- Closes a gearbox, whose side walls are 24 mm thick, and carries its motor. Datum: the output shaft's axis, at the case's top face (x ±190, y -136 to 294 mm).
- Output shaft: bearing 80 x 18 mm above the datum; the shaft ends at 17 mm.
- Input shaft at y 150: bearing 95 x 18 mm; the 60 mm shaft ends at 25 mm, and the motor's shaft enters it from above. Both bearings must float.
- Motor: 136 kg, its flange 35 mm up; spigot 230 x 4 mm, four M12 on 265 mm.
- Shift cylinder on top at x 125, y -61, with a 12 mm rod and two M6 screws, 34 mm either side of it along y. A cable tie mount with an M6 stud goes on top at x 0, y -116. A 16 mm guide rod at x 142.5, y -25 ends 15 mm up.
- Oil comes from the left, for two wheels: radius 105 round the output shaft, 5 mm down, and radius 87 round the input shaft, 122 mm down. A G1/2 breather is needed.
- Load: the gears push each shaft sideways with 4.8 kN.
- 40 a year.

Everything here hangs on two bearing seats in line with those in the case. A flat 35 mm slab does it: a slice of GJL-300 bar, ground on both faces and milled, with no pattern for 40 a year. Two 10 mm dowels fix its place on the case, and six M8 screws hold it.

- **Input side:** the motor's recess takes 4.5 mm and the bearing seat 18.2 mm. That leaves a 12.3 mm shoulder, open at 86 mm for the shaft.
- **Output side:** the seat is blind, with 14 mm of iron over it, so it needs no seal.
- **Float:** both seats are 0.2 mm deeper than their bearings.
- **Oil:** a 5 mm gallery runs in from the left at y 96 and feeds two 2.5 mm jets. The one at x -22 drops on the upper wheel, 98 mm from its axis. The one at x -60 falls past that wheel, at 113 mm, and lands on the lower one.
- **Lifting:** two M12 threads take eye bolts at y 76, in line with the bare lid's centre of mass, so its 37 kg hang level. Beside the motor's axis, at y 150, they would stand 74 mm from that line, and the lid would hang steeply. The left thread clears the oil gallery by 11.5 mm. Lift it only with the motor off, whose weight above the eyes could tip it over.

The model, in OpenSCAD:

```openscad
// Gear case lid, its underside at z = 0.
// The y values below are 296 more than in the finished part:
// the last translate sets the output shaft's axis on the origin.

$fn = 96;

eps = 0.01;
TIGHT = 0.02;  // play of the guide rod and the dowels in their holes
// threads: diameter, pitch, stock drill
M6 = [6, 1, 5];
M12 = [12, 1.75, 10.2];
G1_8 = [9.73, 0.907, 8.8];  // pipe threads, ISO 228
G1_2 = 20.96;
GALLERY_D = 5;
JET_D = 2.5;
OUTPUT_Y = 296;
MODULE = 3;
LOW_GEAR = [32, 68];
INPUT_Y = OUTPUT_Y + MODULE * (LOW_GEAR[0] + LOW_GEAR[1]) / 2;
CASE_TOP = 790;
LID_TOP = 825;
high = LID_TOP - CASE_TOP;
CASE_HALF = 190;
CASE_YS = [160, 590];
SHIFT_AT = [125, 235];
GUIDE_Y = -40;
GUIDE_D = 16;
GUIDE_SEAT = 15;
OIL_JET_XS = [-22, -60];
OIL_JET_Y = 392;
BEARING_6012 = [60, 95, 18];
BEARING_6208 = [40, 80, 18];
// y, then diameter and depth of each step
LID_SEATS = [
    [OUTPUT_Y, [[BEARING_6208[1], BEARING_6208[2] + 0.2], [70, 21]]],
    [INPUT_Y, [[BEARING_6012[1], BEARING_6012[2] + 0.2], [86, high + eps]]]
];
MOTOR_RECESS = [230.03, 4.5];  // IEC 132 B5

SCREW_X = CASE_HALF - 12;
SCREW_YS = [200, 375, 550];
SCREW_CLEARANCE = 9;
SCREW_SEAT_D = 13 + 2;
SCREW_SUNK = 10;
MOTOR_BOLT_CIRCLE = 265;
DOWEL_D = 10;
DOWELS = [[SCREW_X, 470], [-SCREW_X, 280]];
BREATHER = [-120, 215];
MOUNT = [0, 180];
EYES_Y = 372;  // in line with the bare lid's centre of mass

// The guide stands square to the line from the shifter to the output shaft.
fork_arm = [-SHIFT_AT[0], OUTPUT_Y - SHIFT_AT[1]];
guide = SHIFT_AT + GUIDE_Y * [-fork_arm[1], fork_arm[0]] / norm(fork_arm);

// Height of a drill's point.
function tip(d, angle = 140) = d / 2 * tan(90 - angle / 2);

module plate() {
    linear_extrude(high)
        offset(r = 30) offset(delta = -30)
            translate([-CASE_HALF, CASE_YS[0]])
                square([2 * CASE_HALF, CASE_YS[1] - CASE_YS[0]]);
}

module through(d) {
    translate([0, 0, -eps]) cylinder(d = d, h = high + 2 * eps);
}

// Blind holes run along +z from the face that they open.
module bore(d, depth) {
    translate([0, 0, -eps]) cylinder(d = d, h = depth + eps);
}

module drilled(d, depth) {
    rotate_extrude()
        polygon([[0, -eps], [d / 2, -eps], [d / 2, depth], [0, depth + tip(d)]]);
}

module tapped(thread, depth) {
    r = thread[0] / 2;
    core = thread[2];
    end = depth + 2 * thread[1];
    rotate_extrude()
        polygon([
            [0, -eps], [r, -eps], [r, depth], [core / 2, depth],
            [core / 2, end], [0, end + tip(core)]
        ]);
}

// Places a hole that runs down from the top face.
module from_top(p) {
    translate([p[0], p[1], high]) rotate([180, 0, 0]) children();
}

module bearing_seats() {
    for (seat = LID_SEATS, step = seat[1])
        translate([0, seat[0], 0]) bore(step[0], step[1], $fn = 180);
    from_top([0, INPUT_Y]) bore(MOTOR_RECESS[0], MOTOR_RECESS[1], $fn = 360);
}

module oil_ways() {
    translate([-CASE_HALF, OIL_JET_Y, high / 2]) rotate([0, 90, 0]) {
        tapped(G1_8, 9);
        drilled(GALLERY_D, CASE_HALF + OIL_JET_XS[0] + 4);
    }
    for (x = OIL_JET_XS)
        translate([x, OIL_JET_Y, 0]) drilled(JET_D, high / 2);
}

module guide_seat() {
    translate(guide) {
        drilled(GUIDE_D - 0.5, GUIDE_SEAT + 1.7);
        bore(GUIDE_D + TIGHT, GUIDE_SEAT + 1);
    }
}

module lid_screw_holes() {
    for (x = [-SCREW_X, SCREW_X], y = SCREW_YS) {
        translate([x, y, 0]) through(SCREW_CLEARANCE);
        from_top([x, y]) bore(SCREW_SEAT_D, SCREW_SUNK);
    }
}

module threads() {
    // for eye bolts
    for (x = [-150, 150])
        from_top([x, EYES_Y]) tapped(M12, 22);
    // spindle motor
    for (a = [45 : 90 : 315])
        from_top([0, INPUT_Y] + MOTOR_BOLT_CIRCLE / 2 * [cos(a), sin(a)])
            tapped(M12, 23.5);
    // shifter
    for (y = [-34, 34])
        from_top(SHIFT_AT + [0, y]) tapped(M6, 12);
    // cable tie mount
    from_top(MOUNT) tapped(M6, 12);
}

translate([0, -OUTPUT_Y, 0])
    difference() {
        plate();
        bearing_seats();
        translate(SHIFT_AT) through(13);
        translate(BREATHER) through(G1_2);
        oil_ways();
        guide_seat();
        lid_screw_holes();
        threads();
        for (p = DOWELS)
            translate(p) through(DOWEL_D + TIGHT);
    }
```
